Two code cameras sit back to back on a robot's turning axis, one looking down at the floor and one up at the load. They need one common mount.

Each camera has a 52 mm square foot with four 3.4 mm holes on a 44 mm square. It's 46 mm tall with the lens, weighs 130 g, and its cable leaves toward the front, 16 mm from the foot's seat. Heights are from the base plate's top. A 3 mm window, 68 mm round, lies on the base, centred on the axis, and a lifting plate with a 120 mm hole on the axis comes down to 131 mm. Two chassis ribs, up to 45 mm high, run across the robot, with their near faces 35 mm in front of the axis and 35 mm behind it. The base has four M5 threads round the axis, 100 mm apart across the robot and 40 mm along it.

Both lenses must stay on the axis while the robot starts and stops at 1 m/s². Quantity is 500 a year.

One flat seat for both cameras keeps their axes in line, so I put them on the two faces of a single bridge. It's laser-cut from 3 mm mild steel and folded with four bends.

The seat's top is 72 mm above the base. The upper camera then ends at 118 mm, 13 mm under the lowered plate. The lower one hangs from 69 mm to 23 mm, which leaves 20 mm above the window.

The legs stand 70 mm apart to the sides of the robot, so a 52 mm camera has 9 mm on either side and its cable leaves through the open front. The lower cable leaves at 53 mm, above the rib. The legs clear the window by 1 mm on each side. The bracket is 60 mm wide, which leaves 5 mm to each rib, and its feet take the four M5 screws.

Four M3 threads are tapped straight into the sheet, which gives six turns. Each camera uses two of them on opposite corners, so the screws from above and below never meet. Each camera weighs only 1.3 N, so the sheet's thickness comes from the threads.

The part in CadQuery (millimetres):

```python
"""Camera bracket."""

import cadquery as cq

CAMERA_T = 3
CAMERA_BRACKET = (70, 72, 120, 60, CAMERA_T)
CLEAR = {3: 3.4, 4: 4.5, 5: 5.5, 6: 6.6, 8: 9}


def four(x, y):
    return [(x, y), (x, -y), (-x, -y), (-x, y)]


CAMERA_FEET = four(50, 20)
CAMERA_SCREWS = [(22, 22), (-22, -22)]


def hat(span, high, length, wide, t):
    """A bracket of four bends, with the radius t inside. Its feet lie on z = 0, along x."""
    x = span / 2
    half = [(x, high - t), (x, 0), (length / 2, 0), (length / 2, t), (x + t, t), (x + t, high)]
    bracket = (
        cq.Workplane("XZ", origin=(0, wide / 2, 0))
        .polyline(half + [(-u, v) for u, v in reversed(half)])
        .close()
        .extrude(wide)
    )
    for radius, corners in ((t, (half[4], half[0])), (2 * t, (half[5], half[1]))):
        bracket = (
            bracket.edges("|Y")
            .filter(lambda e: any(abs(abs(e.Center().x) - u) + abs(e.Center().z - w) < 0.01 for u, w in corners))
            .fillet(radius)
        )
    return bracket


def drilled(blank, *patterns):
    bracket = blank
    for places, size in patterns:
        bracket = bracket.faces(">Z").workplane(origin=(0, 0, 0)).pushPoints(places).hole(size)
    return bracket


CAMERA_TAPS = four(*CAMERA_SCREWS[0])

result = drilled(hat(*CAMERA_BRACKET), (CAMERA_FEET, CLEAR[5]), (CAMERA_TAPS, 3))
```
